- First gear in the drive that turns a robot's tool flange; it is mounted on a servo motor.
- The driven gear has 45 teeth, module 2, 20° pressure angle. Its axis is 95 mm from the motor's.
- Measured from the shoulder of the motor shaft, the driven teeth lie between 17 and 35 mm.
- Shaft: 24 mm across, 44 mm long from the shoulder, with an 8 × 7 key from 5 to 40 mm. There is no end thread.
- Opening for the motor with its gear on: 108 mm. Depth available: 50 mm.
- 39 N m peak in both directions, up to 3,200 rpm, in grease.
- Backlash 0.08 mm.
- 300 a year, one in each robot.

The two gears share 95 teeth at this distance and module, so this one has 50. Its tips measure 104 mm and clear the opening by 2 mm all round.

The teeth lie close to the motor and wholly over its shaft, so the pinion needs no support of its own. It is 36 mm long: a 46 mm hub for the first 16 mm, then 20 mm of teeth, 1 mm more than the driven gear at each end. The hub rests on the shaft's shoulder and so sets the teeth at the right depth. It also gives a place for an M6 set screw, 11 mm from the shoulder, which presses on the key and holds the pinion on.

At peak the tooth force is 39 / 0.050 = 780 N, and the root stress about 780 / (18 × 2 × 0.41) = 53 MPa. Strength is ample. I still use case-hardened 16MnCr5, because wear of the flanks would open the backlash. The disc stays solid: a thinner web would save little and add a turning step.

The part in CadQuery (millimetres):

```python
"""Twist pinion."""

from math import acos, cos, degrees, pi, radians, sin, tan
import cadquery as cq

LEAD_IN = 0.5
KEY = (8, 7, 4)  # DIN 6885: width, height, depth in the shaft
BACKLASH = 0.04  # off each tooth, so 0.08 a mesh; the flanks are ground after hardening, for which the shop has no step
MOTOR_PILOT = 4
SHAFT = 24
HUB = 46
SET_SCREW = 6
SPUR_MODULE, SPUR_CENTRES, SPUR_WIDTH = 2, 95, 18
WRIST_PLATE_X = 95
SHAFT_TEETH = 45
MESH_X = 118
PINION_X = WRIST_PLATE_X + MOTOR_PILOT + 2


def polar(r, angle):
    return r * cos(radians(angle)), r * sin(radians(angle))


def half_tooth(module, teeth, play, r):
    """Half the angle that a 20 degree involute tooth takes at that radius."""
    pitch, involute = module * teeth / 2, lambda a: tan(a) - a
    return (pi * module / 2 - play) / (2 * pitch) + involute(radians(20)) - involute(acos(min(pitch * cos(radians(20)) / r, 1)))


def flank(module, teeth, play):
    """Radius and half angle of a tooth at three heights."""
    pitch = module * teeth / 2
    low = max(pitch * cos(radians(20)), pitch - 1.25 * module)
    return [(r, half_tooth(module, teeth, play, r)) for r in (low + (pitch + module - low) * t for t in (0, 0.35, 1))]


def tooth_gaps(module, teeth, start, end):
    """All that the hob takes from the blank's rim; a tooth stands on +x."""
    side = flank(module, teeth, BACKLASH)
    gaps = cq.Workplane("XY", origin=(0, 0, start)).circle(side[2][0] + 5)
    for k in range(teeth):
        middle = 360 * k / teeth
        rising = [polar(r, middle - degrees(h)) for r, h in side]
        falling = [polar(r, middle + degrees(h)) for r, h in side[::-1]]
        gaps = gaps.lineTo(*rising[0]) if k else gaps.moveTo(*rising[0])
        gaps = (
            gaps.threePointArc(rising[1], rising[2])
            .lineTo(*polar(side[2][0] + 0.3, middle))
            .lineTo(*falling[0])
            .threePointArc(falling[1], falling[2])
        )
    return gaps.close().extrude(end - start)


teeth = SPUR_CENTRES - SHAFT_TEETH
start = MESH_X - 1 - PINION_X
end = start + SPUR_WIDTH + 2
hub_r, tip_r, bore_r = HUB / 2, SPUR_MODULE * (teeth + 2) / 2, SHAFT / 2

blank = (
    cq.Workplane("XZ")
    .polyline([
        (hub_r - LEAD_IN, 0),
        (hub_r, LEAD_IN),
        (hub_r, start),
        (tip_r - LEAD_IN, start),
        (tip_r, start + LEAD_IN),
        (tip_r, end - LEAD_IN),
        (tip_r - LEAD_IN, end),
        (bore_r + LEAD_IN, end),
        (bore_r, end - LEAD_IN),
        (bore_r, LEAD_IN),
        (bore_r + LEAD_IN, 0),
    ])
    .close()
    .revolve(360, (0, 0), (0, 1))
)

# The slot in the hub, toward +x
keyway_top = bore_r + KEY[1] - KEY[2] + 0.3
keyway = cq.Workplane("XY").box(keyway_top, KEY[0], end, centered=(False, True, False))

# The set screw bears on the key
set_screw_hole = (
    cq.Workplane("YZ", origin=(bore_r, 0, start / 2 + 3))
    .circle(SET_SCREW / 2)
    .extrude(hub_r - bore_r)
)

result = blank.cut(tooth_gaps(SPUR_MODULE, teeth, start, end)).cut(keyway).cut(set_screw_hole)
```
